- Sits on a motor's encoder lead, away from the hot housing, and holds the cell that keeps the turn count. The cell is changed by hand.
- Datum: one end face, y = 0; underside, z = 0; middle, x = 0.
- Lead: 5 mm, straight through along y at z = 7 mm. A ferrule on it, 7 mm outside and 3 mm long, must stop the case from sliding.
- Cell: 14.5 × 25 mm, 27 mm with its tabs. Its plug's socket is 6.5 × 4.6 × 8 mm, top at z = 20.8 mm, under a lid rib at y = 41.5 mm.
- Lid: 20.7 × 52.3 mm, rests at z = 27 mm. Four hooks, 4 mm wide, catch at z = 17 mm, y = 29 and 38 mm, on both sides. It is prised up at y = 9 and 49.5 mm. A notch at x = 5 mm, in the far end, marks its one right way round.
- Dry, 40 °C. 12,000 a year.

The lead can't be cut to change a cell, so it runs along the floor and the cell lies above it, free to lift out. Ribs across the floor are forked, with a 5.2 mm gap for the lead. Two cradle the cell, two stop its ends about 27 mm apart, and three more seat and stop the socket.

The lead passes 5.8 mm holes with short collars. The ferrule is too large for them and is shut in between one end wall and the first fork, so the case stays put.

The case is 23 × 55 × 30.5 mm with 1.6 mm walls, which thin to 1 mm round the lid. Windows 4.6 mm wide take the hooks, and two more on each side let a blade in to prise the lid. A rib at x = 5 mm admits the lid one way only.

ABS is tough enough for snap hooks at 40 °C. Slides form the windows and the ends.

The part in FreeCAD (millimetres):

```python
"""Battery case."""

import math
import FreeCAD as App
import Part
from FreeCAD import Vector

SIGNAL_D = 5
CASE_W, CASE_L, CASE_H, CASE_CROWN, CASE_R, CASE_WALL, CASE_DRAFT = 23, 55, 30.5, 2, 2, 1.6, 0.7
CASE_COLLAR_D, CASE_COLLAR_L, CASE_HOLE, CASE_HOLE_Z = 8, 1.2, 5.8, 7
LATCH_W = 4
WINDOWS = [(9, 17, 25), (29, 10.5, 17), (38, 10.5, 17), (49.5, 10.5, 23)]  # along the case, sill and head
CASE_PARTING = 26
CASE_LEDGE = 27
MOUTH_WALL = 1
LID_KEY_X, LID_KEY_W, LID_KEY_L = 5, 1.5, 3.4  # a rib at one end lets the lid in one way round only
CELL_D, CELL_L, CELL_Y, CELL_Z, CELL_ROOM = 14.5, 25, 7.5, 19.5, 27  # 1/2 AA, with room for tabs and sleeve
FORK_W = 12
FORK_T = 1.3
FORK_GAP = 5.2
COUPLER_W, COUPLER_H, COUPLER_L, COUPLER_Y, COUPLER_Z = 6.5, 4.6, 8, 37.5, 18.5  # the socket for the cell's plug


def tan(degrees):
    return math.tan(math.radians(degrees))


def figure(corners):
    """A closed outline through the corners."""
    return Part.Face(Part.makePolygon(corners + corners[:1]))


def case_plan(wall, z, draft=0):
    """The case's outline at height z, inset by wall, then drawn in by draft."""
    radius = max(CASE_R + 0.5 - wall, 0.8) - draft
    x = CASE_W / 2 - wall - draft - radius
    y = CASE_L / 2 - wall - draft - radius
    arcs = [
        Part.makeCircle(radius, Vector(i * x, CASE_L / 2 + j * y, z), Vector(0, 0, 1), start, start + 90)
        for i, j, start in ((1, 1, 0), (-1, 1, 90), (-1, -1, 180), (1, -1, 270))
    ]
    edges = []
    for arc, following in zip(arcs, arcs[1:] + arcs[:1]):
        edges += [arc, Part.makeLine(arc.Vertexes[-1].Point, following.Vertexes[0].Point)]
    return Part.Wire(edges)


def case_block(wall, z, amount, taper):
    """The case's outline drawn up or down from height z, narrowing by taper."""
    return Part.makeLoft([case_plan(wall, z), case_plan(wall, z + amount, abs(amount) * tan(taper))], True, True)


def case_body():
    reach, eaves = CASE_W / 2 + 1, CASE_H - CASE_CROWN
    upper = case_block(0, CASE_PARTING, CASE_H - CASE_PARTING, CASE_DRAFT)
    lower = case_block(0, CASE_PARTING, -CASE_PARTING, CASE_DRAFT)
    left, right = Vector(-reach, -1, eaves), Vector(reach, -1, eaves)
    sides = Part.makePolygon([left, Vector(-reach, -1, -1), Vector(reach, -1, -1), right])
    crown = Part.Arc(right, Vector(0, -1, CASE_H - 0.01), left).toShape()
    envelope = Part.Face(Part.Wire(sides.Edges + [crown])).extrude(Vector(0, CASE_L + 2, 0))
    body = upper.fuse(lower).removeSplitter().common(envelope).removeSplitter()
    for end in (0, -1):
        face = sorted(body.Faces, key=lambda f: f.CenterOfMass.z)[end]
        body = body.makeFillet(CASE_R - 0.2, face.Edges)
    return body


def case_room():
    room = case_block(CASE_WALL, CASE_LEDGE, CASE_WALL - CASE_LEDGE, CASE_DRAFT)
    mouth = case_block(MOUTH_WALL, CASE_LEDGE, CASE_H + 1 - CASE_LEDGE, -CASE_DRAFT)
    return room.fuse(mouth).removeSplitter()


def case_fork(y, top):
    """A rib across the floor, forked round the lead, with a lead-in at its top."""
    foot, crotch, lean = CASE_WALL - 0.2, CASE_HOLE_Z - SIGNAL_D / 2 - 0.1, (top - CASE_WALL) * tan(0.6)
    across = [(FORK_W / 2, foot), (FORK_W / 2 - lean, top), (FORK_GAP / 2 + lean, top), (FORK_GAP / 2, crotch)]
    along = [(FORK_T / 2, foot), (FORK_T / 2 - lean, top - 1), (0.25, top)]
    across += [(-x, z) for x, z in across[::-1]]
    fork = figure([Vector(x, y - FORK_T, z) for x, z in across]).extrude(Vector(0, 2 * FORK_T, 0))
    corners = [
        e for e in fork.Edges
        if abs(e.CenterOfMass.z - crotch) < 0.001 and abs(abs(e.CenterOfMass.x) - FORK_GAP / 2) < 0.001
    ]
    fork = fork.makeFillet(2, corners)
    profile = figure([Vector(-FORK_W, y + side * t, z) for side in (1, -1) for t, z in along[::side]])
    return fork.common(profile.extrude(Vector(2 * FORK_W, 0, 0)))


cell_middle, seat = CELL_Y + CELL_L / 2, COUPLER_Z - COUPLER_H / 2
fittings = []
# Two forks cradle the cell, and two stop its ends; the first of these also shuts the lead's ferrule in
cell = Part.makeCylinder(CELL_D / 2, CELL_L, Vector(0, CELL_Y, CELL_Z), Vector(0, 1, 0))
for side in (-1, 1):
    fittings.append(case_fork(cell_middle + side * 7, CELL_Z - 3.5).cut(cell))
    fittings.append(case_fork(cell_middle + side * (CELL_ROOM + FORK_T - 0.3) / 2, CELL_Z))
# Two forks seat the socket, and a third stops it
socket = Part.makeBox(COUPLER_W + 0.1, COUPLER_L, COUPLER_H, Vector(-(COUPLER_W + 0.1) / 2, COUPLER_Y, seat))
for y in (1.5, COUPLER_L - 2):
    fittings.append(case_fork(COUPLER_Y + y, COUPLER_Z + 0.5).cut(socket))
fittings.append(case_fork(COUPLER_Y + COUPLER_L + 0.8, COUPLER_Z + 0.5))

key_sections = []
for rise in (0, CASE_H - 2.5):
    x, y = LID_KEY_W / 2 - rise * tan(0.6), (LID_KEY_L - 0.6) / 2 - rise * tan(0.6)
    middle = Vector(LID_KEY_X, CASE_L - LID_KEY_L / 2 - 0.3, CASE_WALL - 0.2 + rise)
    key_sections.append(Part.makePolygon(
        [middle + Vector(i * x, j * y, 0) for i, j in ((-1, -1), (1, -1), (1, 1), (-1, 1), (-1, -1))]
    ))
fittings.append(Part.makeLoft(key_sections, True, True))

case = case_body()
for y, outward in ((1, -1), (CASE_L - 1, 1)):
    collar = Part.makeCone(
        CASE_COLLAR_D / 2 + 0.1, CASE_COLLAR_D / 2, 1 + CASE_COLLAR_L,
        Vector(0, y, CASE_HOLE_Z), Vector(0, outward, 0),
    )
    case = case.fuse(collar).removeSplitter()
case = case.cut(case_room())
case = case.multiFuse(fittings).removeSplitter()
for y in (0, CASE_L):
    case = case.cut(Part.makeCylinder(CASE_HOLE / 2, 6, Vector(0, y - 3, CASE_HOLE_Z), Vector(0, 1, 0)))
width, length = 2 * CASE_WALL + 1.4, LATCH_W + 0.6
for y, sill, head in WINDOWS:
    for x in (-CASE_W / 2, CASE_W / 2):
        case = case.cut(Part.makeBox(width, length, head - sill, Vector(x - width / 2, y - length / 2, sill)))

result = case.removeSplitter()
Part.show(result)
```
